The leg of a battery toy needs a holder for one upright C cell, 26.2 × 50 mm and 46 g. Datum: the cell's middle, 14 mm inside the leg's flat outer face.

The leg's wall there is 0.3 mm thick, with an opening 28.2 wide and 53 high, centred on the cell. The holder is put in from inside, before the leg is closed. The cell comes and goes through the opening. A hatch closes over it, 31.2 mm wide and 0.8 mm deep inside. The leg's far wall is at least 29 mm from the outer face.

At each end a 1.5 mm insulating card carries a spring contact. The cards' inner faces are 27.2 mm from the datum. Each has an 8 mm wide ear on both sides, next to the opening, and one at the back. Each spring pushes with 3 N. Two leads, 1.6 mm thick, leave at the top and need strain relief.

The holder must not creep down the leg under knocks. Quantity: 100,000 a year.

A trough folded from one 0.3 mm DC01 blank holds cell, cards and leads with no loose fixings. It is stamped and zinc plated.

The trough is 27.8 mm wide, 27.7 deep and 65 long. Inside it is 27.2 mm wide, 1.0 more than the cell. Notches in both sides and a slot in the floor, each 1.56 mm wide, take the cards' ears, so the springs' 3 N goes into the trough and not into the leg.

Four tabs, 4 mm wide, pass out through the corners of the opening and fold 1.4 mm over its sides. Their tips span 30.9 mm, so the hatch closes over them. Lengthwise they span 52.6 mm. With only 0.2 mm of play at each end, they bear on the ends of the opening and carry the cell's weight.

At the top a 6 mm tongue runs on for 7 mm and is folded back over the two leads. Its 1.5 mm gap is less than their 1.6 mm, so it grips them.

CAD program (CadQuery, mm):

```python
"""Cell cradle. Origin under the trough's floor, 14 mm behind the cell's middle; x runs across the leg, y up it, and z out through the opening."""

import math
import cadquery as cq

TIN = 0.3
TAB_W, SLOT_PLAY = 4, 0.4  # tabs that are folded over in assembly
DOOR_L = 53
CELL_L = 50
CRADLE_W, CRADLE_L, CRADLE_DEEP = 27.8, 65, 27.7
CRADLE_NECK = 7  # a tongue stands this far above the floor, and is folded over the leads
CARD_T = 1.5
CARD_EAR_W = 8
CONTACT_RISE = 2.2
CLIP_W = 3
CLIP_L = 3.4
CLIP_GAP = 1.5
CARD_Z = CELL_L / 2 + CONTACT_RISE
CRADLE_TAB_Z = (DOOR_L - SLOT_PLAY - TAB_W) / 2


def tongue():
    """The tongue at the floor's upper end, folded back over itself."""
    root = CRADLE_L / 2
    fold = root + CRADLE_NECK
    high = CLIP_GAP + 2 * TIN
    return (
        cq.Workplane("YZ", origin=(-CLIP_W, 0, 0))
        .moveTo(root, 0)
        .lineTo(fold, 0)
        .tangentArcPoint((0, high))
        .lineTo(fold - CLIP_L, high)
        .lineTo(fold - CLIP_L, high - TIN)
        .lineTo(fold, high - TIN)
        .tangentArcPoint((0, -CLIP_GAP))
        .lineTo(root, TIN)
        .close()
        .extrude(2 * CLIP_W)
        .edges("|Z and (not <Y)")
        .fillet(0.4 * 2 * CLIP_W)
    )


def tab():
    """A tab that passes through a sheet and is folded flat on it, with rounded corners."""
    radius, lying = TIN / 2, 1.4
    length = TIN - radius + math.pi / 2 * (radius + TIN / 2) + lying
    outside = CRADLE_W / 2
    tip = outside + radius + lying
    top = CRADLE_DEEP + 2 * TIN
    return (
        cq.Workplane("XZ", origin=(0, CRADLE_TAB_Z + TAB_W / 2, 0))
        .moveTo(outside - TIN, CRADLE_DEEP)
        .lineTo(outside - TIN, CRADLE_DEEP + TIN - radius)
        .tangentArcPoint((radius + TIN, radius + TIN))
        .lineTo(tip, top)
        .lineTo(tip, top - TIN)
        .lineTo(outside + radius, top - TIN)
        .tangentArcPoint((-radius, -radius))
        .lineTo(outside, CRADLE_DEEP)
        .close()
        .extrude(TAB_W)
        .edges("|Z and >X")
        .fillet(min(0.4 * TAB_W, 0.6 * length))
    )


def cradle():
    """A trough for the cell, notched for the two cards; four tabs fold out over the sides of the opening, and bear on its ends."""
    inside = (
        cq.Workplane("XY", origin=(0, 0, TIN))
        .box(CRADLE_W - 2 * TIN, CRADLE_L + 2, CRADLE_DEEP + 2, centered=(True, True, False))
        .edges("|Y and <Z")
        .fillet(TIN)
    )
    trough = (
        cq.Workplane("XY")
        .box(CRADLE_W, CRADLE_L, CRADLE_DEEP, centered=(True, True, False))
        .edges("|Y and <Z")
        .fillet(2 * TIN)
        .edges("|X and >Z")
        .fillet(1)
        .cut(inside)
    )

    cards = [(0, CARD_Z + CARD_T / 2), (0, -CARD_Z - CARD_T / 2)]
    notches = (
        cq.Workplane("XY", origin=(0, 0, CRADLE_DEEP))
        .pushPoints(cards)
        .box(CRADLE_W + 2, CARD_T + 0.06, 2 * CARD_EAR_W)
    )
    slots = (
        cq.Workplane("XY")
        .pushPoints(cards)
        .box(CARD_EAR_W + SLOT_PLAY, CARD_T + 0.06, 4 * TIN)
    )
    tabs = tab().mirror("XZ", union=True).mirror("YZ", union=True)
    return trough.cut(notches).cut(slots).union(tongue()).union(tabs)


result = cradle()
```
